This wing rib takes a rotor boom's bolts and hands their load to the spar. Two stand over each boom.

Datum: trailing edge, s forward; flat underside, h up. The upper skin's inside passes (s, h) 153, 46; 233, 64; 312, 76; 386, 82; 451, 81; 506, 73; 546, 60 mm. The underside is flat to s = 511, then rises 1.5 by 540. Tubes cross at 375, 37 (56 mm) and 135, 18 (20 mm). A 46 x 26 connector passes at 222, 28. Another is bonded to one side face, s = 470 to 530, below h = 19.

M6 screws enter from below at s = 182, 198, 442 and 458, with 12 mm washers against the rib, reach 13.4 in and are tightened to 2.5 kN. An M6 lock screw enters at 375. Worst loads: 1,280 N up at the front pair, 1,000 N down at the rear. 80 a year.

Bolts that pull on a rib need metal to thread into, so this one is 12 mm plate in 7075, laser-cut and anodised. Twelve millimetres leaves 3 mm on each side of an M6 thread.

The underside lies exactly at h = 0 with no glue gap, so the washers bear on metal and the bolts can't creep through plastic skin. The threads are 16 mm deep. A rear screw's share of the load is only 500 N, well under the 2.5 kN that it is tightened to. At s = 198 the tap drill goes 19 mm deep and breaks into the corner of the connector's window from about h = 17. The screw ends at 13.4, so its hold is whole. That edge is deburred after tapping and before anodising, so that no burr catches the connector. The lock screw has its thread in the 9 mm of metal under the spar.

The rib runs from s = 110 to 540, as the thin ends would carry little. Windows leave rims of about 6 mm or more along the skins. The one over the front bolts starts at h = 26. The band below it, 26 x 12 mm, takes 1,280 N x 40 mm at 38 MPa even if it works alone.

The foremost window cuts into the side connector's bond face, which leaves it mainly the lower rim.

The model, in CadQuery:

```python
"""Boom rib."""

import math
import cadquery as cq

GLUE = 0.15
PITCH = {3: 0.5, 4: 0.7, 5: 0.8, 6: 1.0, 8: 1.25}
TRAILING_Y = -375
ROOT_CHORD = 580
CHORD_ANGLE, FLAT_FROM = 2.5, 0.12
UPPER_CURVE = [(0, 0), (0, 0.055), (0.13, 0.155), (0.45, 0.14), (0.75, 0.075), (1, 0)]
SPAR_AT = (375, 37)
SPAR_D = 56
REAR_SPAR_AT = (135, 18)
REAR_SPAR_D = 20
BOLT_RIB = 12
BOLT_RIB_S = (110, 540)
PLUG_AT, PLUG_SIZE = (222, 28), (46, 26)
SADDLE_BOLTS = (49, 8)
SADDLE_Y = (75, -185)


def tan(a):
    return math.tan(math.radians(a))


def bezier(poles, t):
    poles = [cq.Vector(*p) for p in poles]
    while len(poles) > 2:
        poles = [a + (b - a) * t for a, b in zip(poles, poles[1:])]
    return poles[0] + (poles[1] - poles[0]) * t, (poles[1] - poles[0]).normalized()


def level(p):
    """From the chord line's frame to (s, h)."""
    c, s = math.cos(math.radians(CHORD_ANGLE)), math.sin(math.radians(CHORD_ANGLE))
    return (p.x * c - p.y * s, p.x * s + p.y * c)


def beside(poles, out, steps, end=1.0):
    """Levelled points at a distance to the left of a Bezier curve, or of a line."""
    return [level(p + cq.Vector(-d.y, d.x, 0) * out) for p, d in (bezier(poles, end * k / steps) for k in range(steps + 1))]


def upper_poles(chord):
    return [(chord * (1 - u), chord * v) for u, v in UPPER_CURVE]


def foil_height(chord, s):
    top = beside(upper_poles(chord), 0, 100)
    a, b = next((a, b) for a, b in zip(top, top[1:]) if b[0] <= s <= a[0])
    return a[1] + (b[1] - a[1]) * (s - a[0]) / (b[0] - a[0])


def rib_blank(chord, start, end, thickness):
    """What fits inside the skins, between two stations."""
    flat = [(chord * u, -chord * u * tan(CHORD_ANGLE)) for u in (0.96, 1 - FLAT_FROM)]
    upper = beside(upper_poles(chord), GLUE, 20, 0.97)
    nose = beside([(chord, 0), (chord, -0.028 * chord), *flat], 0, 10)[::-1]
    tail = beside([flat[1], (0, 0)], 0, 1, 0.97)[1]
    span = (
        cq.Workplane("XY")
        .box(end - start, 108, 4 * thickness, centered=(False, False, True))
        .translate((start, -9, 0))
    )
    return (
        cq.Workplane("XY")
        .spline(upper, parameters=[k / 20 for k in range(21)])
        .lineTo(*tail)
        .lineTo(*nose[0])
        .spline(nose[1:], parameters=[k / 10 for k in range(11)], includeCurrent=True)
        .close()
        .extrude(thickness)
        .intersect(span)
    )


def rib_window(chord, a, b, rim):
    """A lightening window that leaves a rim under the skins."""
    return (
        cq.Workplane("XY", origin=(0, 0, -BOLT_RIB))
        .polyline([(a, rim), (b, rim), (b, foil_height(chord, b) - rim), (a, foil_height(chord, a) - rim)])
        .close()
        .extrude(2 * BOLT_RIB)
        .edges("|Z")
        .fillet(7)
    )


def rounded_window(at, width, height, radius):
    return (
        cq.Workplane("XY")
        .box(width, height, 2 * BOLT_RIB)
        .edges("|Z")
        .fillet(radius)
        .translate((at[0], at[1], 0))
    )


def tapped(part, stations, size, depth):
    """Tapped holes up from the rib's flat underside."""
    drill = round(size - PITCH[size] + 0.01, 1)
    return (
        part.copyWorkplane(cq.Workplane("XZ"))
        .pushPoints([(s, 0) for s in stations])
        .cboreHole(drill, size, depth, depth + 3 * PITCH[size])
    )


SADDLE_BOLT_Y = [y + k * SADDLE_BOLTS[1] for y in SADDLE_Y for k in (-1, 1)]

# half the thickness, mirrored about the rib's middle plane
rib = rib_blank(ROOT_CHORD, *BOLT_RIB_S, BOLT_RIB / 2)
for at, d in ((SPAR_AT, SPAR_D), (REAR_SPAR_AT, REAR_SPAR_D)):
    spar = cq.Workplane("XY", origin=(at[0], at[1], -BOLT_RIB)).circle(d / 2 + GLUE).extrude(2 * BOLT_RIB)
    rib = rib.cut(spar)
for a, b in [(254, 338), (475, 533)]:
    rib = rib.cut(rib_window(ROOT_CHORD, a, b, 7))
rib = (
    rib.cut(rounded_window((172, 32), 38, 19, 8))
    .cut(rounded_window((439, 49), 58, 46, 8))
    .cut(rounded_window(PLUG_AT, PLUG_SIZE[0] + 2 * GLUE, PLUG_SIZE[1] + 2 * GLUE, 6 + GLUE))
    .mirror("XY", union=True)
)

rib = tapped(rib, [y - TRAILING_Y for y in SADDLE_BOLT_Y], 6, 16)  # the drill at s = 198 breaks into the connector's window: deburr there before anodising
rib = tapped(rib, [SPAR_AT[0]], 6, 14)

result = rib
```
